The skirt of a delivery robot is its bumper. This part holds the two switches that feel it move at one end of the robot, and the skirt's plug.

Datum: robot axis and underside of the base plate; y outward, mm.

- Base plate: M4 threads at (±24, 205). It ends at y 212, and has notches 12 x 16 for cable ties, centred at (±44, 207) and (±104, 207).
- Castor plates: also flat under the base plate, from x ±36.5 to ±113.5 and out to y 196.5.
- Skirt: inner wall at radius 244.5, which can vary by 1 mm. It must meet a solid stop after 3 mm, with up to 200 N.
- Switches, 10.3 thick, hang below: M3 screws from beneath at (±59.3, 218.5) and (±83.6, 221.5).
- Plug: upright panel cut-out 10.9 x 7.9, centred at x 0, y 170, 12 below the plate.
- Charging terminals and their leads fill x ±50 beyond y 220.
- Switch leads need tying down on both sides.
- Dust and wet floors. Yearly need: 4,000.

The bar has to place two switches and a stop against a moulded wall that varies, so it must be adjustable. Its two M4 holes are slots with 1.5 mm of travel each way; the fitter sets the gap with a 3 mm gauge.

It is 2 mm S235 sheet, laser cut with one bend, tumbled and zinc plated. Two wings end on a radius of 241.3 mm, about 3 mm short of the skirt, and stop it. The bar lies flat under the base plate, so the push runs along the sheet. With 2 kN in each screw and friction of 0.15, the slots hold 600 N against 200 N while both wings share the push. One wing may also take it alone, and so the slots stand at x ±90. At the wing's outer end the push passes 97 mm beside the middle of the screws, which stand 180 mm apart. The nearer screw must then hold 200 x 97 / 180 = 108 N, and 88 N as its half of the inward push: 196 N, where it grips with 300 N. With the slots at x ±24 it would have to hold 200 x 97 / 48 = 404 N and the same 88 N: 492 N. The bar would turn until that wing meets the castor plate, 1.5 mm further in. The skirt would then stop after about 4.5 mm instead of 3, and the switch, which moves back with the wing, would feel the next bumps late.

The base plate's designer is asked to move the bar's two threads from x ±24 to x ±90, still at y 205, where they clear the notches by 6 mm. The screws' heads lie between the switches and the outer ties, so a lead to those ties must pass them on the inner side. To reach the screws when the castors are on, the fitter turns these crosswise.

Between the wings a 104 mm wide notch stays back at y 216, clear of the charging terminals. A 26 mm tab bent down at the inner edge has the plug's window. The sheet is too thin for M3 threads, so four holes take clinch nuts. The outer two are centred 4.6 mm from the wings' edge, 0.2 mm less than makers of these nuts ask, so the press tool must back that edge. Pairs of slots take cable ties.

CAD program (CadQuery, mm):

```python
"""Switch bar."""

import math
import cadquery as cq

FAR = 300  # beyond the bar's outline
CLEAR = {3: 3.4, 4: 4.5, 5: 5.5, 6: 6.6, 8: 9}
CLINCH_HOLE = {3: 4.2, 4: 5.4, 5: 6.4}
BRACKET_T = 2
BASE_Z = 100
TIE_SLOT = (7, 3)
TIE_PITCH = 8
BAR_R, BAR_HALF_ANGLE, BAR_YS, BAR_NOTCH = 241.3, 29, (198, 216), 104  # the bar's wings stop the skirt before the levers bottom
BAR_SCREW_AT, BAR_ADJUST = (90, 205), 1.5  # the screws stand so wide that a push on one wing can't turn the bar
BAR_TIE_XS = (44, 104)
BAR_TIE_Y = 207
BUMP_HOLES = [(-11.1, 5.15), (11.1, -5.15)]
BUMP_R, BUMP_ANGLE = 231.3, 72  # the lever's tip stands 0.3 off the skirt, and trips 1.5 further in
SKIRT_PLUG_Y, SKIRT_PLUG_Z, PLUG_TAB, PLUG_WINDOW = 170, 88, (26, 21), (10.9, 7.9)  # cut-out for a panel-mount Micro-Fit 2x3


def polar(radius, angle):
    return radius * math.cos(math.radians(angle)), radius * math.sin(math.radians(angle))


SIDES = (1, -1)  # left, right


def on_rim(radius, angle, side):
    """A place near the skirt's rim, left or right: y points outward, and x along the rim toward the middle."""
    x, y = polar(1, angle)
    return cq.Plane(origin=(side * radius * x, radius * y, 0), xDir=(-side * y, x, 0), normal=(0, 0, -side))


def spots_of(places, local):
    return [place.toWorldCoords(at).toTuple()[:2] for place in places for at in local]


BUMP_PLACES = [on_rim(BUMP_R, BUMP_ANGLE, side) for side in SIDES]
BUMP_SCREWS = spots_of(BUMP_PLACES, BUMP_HOLES)


def make_switch_bar():
    """Carries two bump switches and the skirt's plug. It is set in its slots with a 3 mm gauge between wings and skirt. Its underside is z = 0."""
    width, drop = PLUG_TAB
    half = [
        (BAR_YS[0] * math.tan(math.radians(BAR_HALF_ANGLE)), BAR_YS[0]),
        polar(FAR, 90 - BAR_HALF_ANGLE),
        (BAR_NOTCH / 2, FAR),
        (BAR_NOTCH / 2, BAR_YS[1]),
    ]
    plate = (
        cq.Workplane("XY")
        .polyline(half + [(-x, y) for x, y in reversed(half)])
        .close()
        .extrude(BRACKET_T)
        .intersect(cq.Workplane("XY").circle(BAR_R).extrude(BRACKET_T))
        .edges("|Z")
        .fillet(3)
    )

    # the plug's tab, bent down with an inside radius of one thickness
    front, back = SKIRT_PLUG_Y - BRACKET_T, SKIRT_PLUG_Y
    tab = (
        cq.Workplane("YZ")
        .polyline([
            (BAR_YS[0], 0),
            (BAR_YS[0], BRACKET_T),
            (front, BRACKET_T),
            (front, BRACKET_T - drop),
            (back, BRACKET_T - drop),
            (back, 0),
        ])
        .close()
        .extrude(width / 2, both=True)
        .edges(cq.selectors.NearestToPointSelector((0, back, 0)))
        .fillet(BRACKET_T)
        .edges("<Y and >Z")
        .fillet(2 * BRACKET_T)
    )

    ties = [
        (side * x, BAR_TIE_Y + end * TIE_PITCH / 2)
        for side in SIDES for x in BAR_TIE_XS for end in (-1, 1)
    ]
    bar = (
        plate.union(tab)
        .pushPoints(ties)
        .slot2D(*TIE_SLOT)
        .cutBlind(BRACKET_T)
        .pushPoints([(side * BAR_SCREW_AT[0], BAR_SCREW_AT[1]) for side in SIDES])
        .slot2D(2 * BAR_ADJUST + CLEAR[4], CLEAR[4], 90)
        .cutBlind(BRACKET_T)
        .pushPoints(BUMP_SCREWS)
        .circle(CLINCH_HOLE[3] / 2)
        .cutBlind(BRACKET_T)
    )
    window = (
        cq.Workplane("XZ", origin=(0, SKIRT_PLUG_Y, SKIRT_PLUG_Z - BASE_Z + BRACKET_T))
        .rect(*PLUG_WINDOW)
        .extrude(BRACKET_T)
    )
    return bar.cut(window)


result = make_switch_bar()
```
